- Return wheel for a toothed rubber-treaded track on a cleaning crawler. It guides the track but doesn't drive it.
- Datum: the wheel's axis and the track's middle plane.
- Track: 75 mm wide. Its tooth tips run at a radius of 50.7 mm. A central guide rib, 6 mm wide at its tip, reaches in to 47.2 mm.
- Bearings: two 6001, 12 × 28 × 8 mm, outer faces 37.5 mm from the middle plane. The fixed axle between them is 15 mm across; its shoulders and outside spacers hold the inner rings.
- Load: 670 N at peak drive, from two strands of track at 333 N each; 65 rpm.
- Water, grit, sun and up to 70 °C; no lubrication. The machine is overweight, so grams count.
- 600 needed yearly.

A smooth rim is enough, because the wheel doesn't drive. I turn it from acetal rod, which doesn't corrode, runs wet against the track's teeth and is light.

The rim's radius is 50.6 mm, just under the tooth tips, and it is 75 mm wide like the track. The groove is 3.9 mm deep and leaves 0.5 mm under the rib. It is 6.6 mm wide at its floor, and its flanks open outwards by 1 in 3 to lead the rib in.

Heat decides the bearing seats. Warmed by 50 °C, acetal outgrows a 28 mm steel ring by about 0.14 mm, so the seats are bored to 27.8 mm and 0.06 mm of grip is left at 70 °C. They are 8.2 mm deep, which gives the acetal room to grow. A 24 mm bore clears the axle.

Six 24 mm holes on a 31 mm radius save mass. They leave 7 mm between holes and 3.7 mm under the groove.

CAD program (CadQuery, mm):

```python
"""Idler."""

import cadquery as cq

TRACK_W = 75
TOOTH_H = 2.5
LAND_R = 53.2
GUIDE_H, GUIDE_TIP = 6, 6
IDLER_R = LAND_R - TOOTH_H - 0.1
IDLER_HOLES, IDLER_HOLE_D, IDLER_HOLE_R = 6, 24, 31
B6001 = (12, 28, 8)
WHEEL_BORE = 24
ACETAL_SEAT = 0.2
WHEEL_SEAT_DEPTH = B6001[2] + 0.2  # room for the acetal to grow; its bearings stay captive between collar and spacer


def guide_groove(r):
    """Corners of the groove for the track's guide rib, in a wheel of radius r."""
    floor, low = GUIDE_H + 0.5 - (LAND_R - IDLER_R), GUIDE_TIP / 2 + 0.3
    mouth = low + floor / 3
    return [(r, -mouth), (r - floor, -low), (r - floor, low), (r, mouth)]


def wheel_section(r):
    """Half section of the wheel through (radius, z), chamfers included."""
    half, seat, bore = TRACK_W / 2, (B6001[1] - ACETAL_SEAT) / 2, WHEEL_BORE / 2
    shoulder = half - WHEEL_SEAT_DEPTH
    return [
        (seat, -half + 0.5), (seat + 0.5, -half),
        (r - 1, -half), (r, -half + 1),
        *guide_groove(r),
        (r, half - 1), (r - 1, half),
        (seat + 0.5, half), (seat, half - 0.5),
        (seat, shoulder), (bore, shoulder),
        (bore, -shoulder), (seat, -shoulder),
    ]


def make_idler():
    return (
        cq.Workplane("XZ")
        .polyline(wheel_section(IDLER_R))
        .close()
        .revolve(360, (0, 0), (0, 1))
        .faces(">Z")
        .workplane(origin=(0, 0, 0))
        .polarArray(IDLER_HOLE_R, 0, 360, IDLER_HOLES)
        .hole(IDLER_HOLE_D)
    )


result = make_idler()
```
